Passes a crystal's signal through a ceramic cap, and fixes a leaf spring to the cap's underside. Datum: underside of the cap's floor, z = 0.

- Cap floor 1.2 mm thick, with a 2.2 mm hole. It cracks if the hole is forced.
- Leaf spring under the floor: 0.06 mm thick, 2.1 mm hole, 4.2 mm flat round it.
- Above, a sprung tongue 4.2 mm wide lands near the centre at z = 1.6, not always in the same spot.
- An earthed wire ring lies round the top face, 6.3 mm from the axis at its nearest.
- The space under the cap is otherwise shut and has to pump out.
- Milliwatt signal, whole path under 1 ohm; high vacuum, 130 °C.
- Quantity: 1,200 a year.

One piece does three jobs here: terminal, fastener and vent. Soft oxygen-free copper rolls over with little force, which suits a brittle cap, and gold plating keeps the contact clean.

The top is a disc 6 mm across and 0.4 mm thick. It gives the tongue a wide target and still leaves 3.3 mm to the earthed ring. The 2 mm shank stands 0.1 mm clear in the ceramic, so it can swell as it is set.

A 1.3 mm bore runs right through. It vents the closed space and leaves a 0.35 mm wall thin enough to roll outwards. The finished head is 3.2 mm across and 0.25 mm thick, and bears on the spring 0.55 mm beyond its hole. It is turned from bar with a straight tail, and the head is formed at assembly.

CAD program (build123d, mm):

```python
"""Contact rivet. A disc with a hollow shank, which vents the space under the cap.

Here z = 0 is the disc's underside, 1.2 mm above the brief's datum.
"""

from build123d import *

KEEP_H = 2
SKIRT_H = 0.8
DISC_D, DISC_T, RIVET_D, RIVET_BORE, RIVET_HEAD_D, RIVET_HEAD_T = 6, 0.4, 2, 1.3, 3.2, 0.25
CONTACT_T = 0.06


def rod(d, z0, z1, mode=Mode.ADD):
    with Locations((0, 0, (z0 + z1) / 2)):
        Cylinder(d / 2, z1 - z0, mode=mode)


rolled = True

grip = KEEP_H - SKIRT_H + CONTACT_T
tail = RIVET_HEAD_T * (RIVET_HEAD_D ** 2 - RIVET_BORE ** 2) / (RIVET_D ** 2 - RIVET_BORE ** 2)
with BuildPart() as rivet:
    rod(DISC_D, 0, DISC_T)
    rod(RIVET_D, -grip if rolled else -grip - tail, 0)
    if rolled:
        rod(RIVET_HEAD_D, -grip - RIVET_HEAD_T, -grip)
    Hole(RIVET_BORE / 2)

result = rivet.part
```
